Close the back of a joint actuator over its drive electronics. Depths in mm run backwards from the motor housing's rear face, which has a 63.45 recess, 1.3 deep, and four M2 threads, 4 deep, on a 65 circle from 45°, each in a lobe 6 wide that interrupts the recess. The circuit board, 58 across with a tab out to x -29.8 between y 3 and 12, fills 0 to 1.6; its sockets hang down to 6.8. Two take plugs from 180°, within 11 of the centre line. At 0° the motor leads come through the housing at up to 37.7 from the axis and 8 either side, and turn inwards. Power transistors heat a 23x11 patch, centred at x 1, y 19, under a soft pad 1.5 thick that wants a squeeze of 20 to 25%. Six screw heads, 5.5 across, stand on a 75 circle from 30°. The back lies flat against a shell. Depth up to 10; 1,500 a year.

The cover has to keep hands out, let two plugs in and take heat away. That last job asks for metal, and at this volume I mill it from 6061 plate.

It is 8.5 mm deep with a 1.3 mm floor, which clears the sockets by 0.4 mm. A pedestal rises under the hot patch to 1.15 mm from the board, so it squeezes the pad by 23%.

The body is 66 mm across and stays inside the ring of screw heads. At 0° it bulges to a radius of 39.5 mm, with a wall of 1.3 mm at the tip and 1.24 mm at the slanted sides, to give the leads room to turn. At 180° it is cut off flat, with a window 30 mm wide.

Four small ears carry the M2 screws. Their heads sit in counterbores 3.8 mm deep, well below the back. Two curved lips, 1 mm high and 63.4 mm across, centre the cover in the housing's recess.

The part in CadQuery (millimetres):

```python
"""Rear cover. Its back is at z = 0, and z runs forward to the motor housing's rear face at z = 8.5; 0° is +x."""

import math
import cadquery as cq

CLEARANCE = {2: 2.4, 2.5: 2.9, 3: 3.4, 4: 4.3}
EDGE = 0.2
POCKET_R = 2.6  # inside corners of milled pockets
COVER_D, COVER_H, COVER_FLOOR = 66, 8.5, 1.3
COVER_SCREW_R, COVER_SCREW_ANGLES = 32.5, range(45, 360, 90)
EAR_R, EAR_BLEND_R, COVER_SINK_D, COVER_SINK = 2.9, 3, 4.1, 3.8
BULGE_R, BULGE_ROOT_W, BULGE_TIP_W, BULGE_EDGE_R, BULGE_WALL = 39.5, 24, 17.5, 2, 1.3
WINDOW_X, WINDOW_W = -30, 30
COVER_BORE, COVER_LIP_W, COVER_LIP_H, COVER_LIP_ANGLE = 59.4, 2, 1, 26
PEDESTAL_X, PEDESTAL_W, PEDESTAL_Y = 1, 25, 12.5  # under the transistors
PAD_GAP = 1.15
BOARD_T = 1.6
PEDESTAL_TOP = COVER_H - BOARD_T - PAD_GAP


def polar(radius, angle):
    return radius * math.cos(math.radians(angle)), radius * math.sin(math.radians(angle))


def pattern(radius, angles):
    return [polar(radius, angle) for angle in angles]


def on_circle(d):
    """Picks the upright edges that stand on a circle."""
    return lambda e: abs(math.hypot(e.Center().x, e.Center().y) - d / 2) < 1e-4 and abs(e.Center().y) > 1


def bulge(wall=0):
    root_x, root_y = COVER_D / 2 - 4, BULGE_ROOT_W / 2 - wall
    # the sloping sides run on to the point where they meet, and the circle trims them
    apex_x = root_x + root_y * (BULGE_R - root_x) / ((BULGE_ROOT_W - BULGE_TIP_W) / 2)
    return (
        cq.Workplane("XY")
        .polyline([(0, -root_y), (root_x, -root_y), (apex_x, 0), (root_x, root_y), (0, root_y)])
        .close()
        .extrude(COVER_H)
        .intersect(cq.Workplane("XY").circle(BULGE_R - wall).extrude(COVER_H))
    )


def cover_body():
    window = (
        cq.Workplane("XY")
        .box(COVER_D, COVER_D, COVER_H, centered=(False, True, False))
        .translate((WINDOW_X - COVER_D, 0, 0))
    )
    return (
        cq.Workplane("XY")
        .circle(COVER_D / 2)
        .extrude(COVER_H)
        .union(bulge())
        .pushPoints(pattern(COVER_SCREW_R, COVER_SCREW_ANGLES))
        .circle(EAR_R)
        .extrude(COVER_H)
        .edges("|Z").filter(on_circle(COVER_D)).fillet(EAR_BLEND_R)
        .edges("|Z").filter(on_circle(2 * BULGE_R)).fillet(BULGE_EDGE_R)
        .cut(window)
    )


def cover_pocket(z, round_pedestal):
    """The room for the board, open to the window and into the bulge; its lower level goes round the pedestal."""
    pocket = (
        cq.Workplane("XY")
        .circle(COVER_BORE / 2)
        .extrude(COVER_H)
        .union(bulge(BULGE_WALL))
        .edges("|Z").filter(on_circle(2 * (BULGE_R - BULGE_WALL))).fillet(POCKET_R)
    )
    if round_pedestal:
        pedestal = (
            cq.Workplane("XY")
            .box(PEDESTAL_W, COVER_D, COVER_H, centered=(True, False, False))
            .translate((PEDESTAL_X, PEDESTAL_Y, 0))
        )
        pocket = (
            pocket.cut(pedestal)
            .edges("|Z")
            .filter(lambda e: abs(abs(e.Center().x - PEDESTAL_X) - PEDESTAL_W / 2) < 1e-4 and e.Center().y > 0)
            .fillet(POCKET_R)
        )
    window = cq.Workplane("XY").center(WINDOW_X, 0).rect(WINDOW_W / 2, WINDOW_W).extrude(COVER_H)
    return pocket.union(window).translate((0, 0, z))


def cover_lip(middle):
    angles = (middle - COVER_LIP_ANGLE, middle, middle + COVER_LIP_ANGLE)
    inner = pattern(COVER_BORE / 2, angles)
    outer = pattern(COVER_BORE / 2 + COVER_LIP_W, angles)
    return (
        cq.Workplane("XY", origin=(0, 0, COVER_H))
        .moveTo(*outer[0])
        .threePointArc(outer[1], outer[2])
        .tangentArcPoint(inner[2], relative=False)
        .threePointArc(inner[1], inner[0])
        .tangentArcPoint(outer[0], relative=False)
        .close()
        .extrude(COVER_LIP_H)
    )


cover = cover_body().faces("<Z").edges().chamfer(EDGE)
for middle in (90, 270):
    cover = cover.union(cover_lip(middle))
cover = cover.cut(cover_pocket(PEDESTAL_TOP, False)).cut(cover_pocket(COVER_FLOOR, True))

# the screws go in from the rear
screws = pattern(COVER_SCREW_R, COVER_SCREW_ANGLES)
cover = (
    cover.faces("<Z")
    .workplane(origin=(0, 0, 0))
    .pushPoints(screws)
    .cboreHole(CLEARANCE[2], COVER_SINK_D, COVER_SINK)
    .pushPoints(screws)
    .cskHole(CLEARANCE[2], COVER_SINK_D + 2 * EDGE, 90)
)

result = cover
```
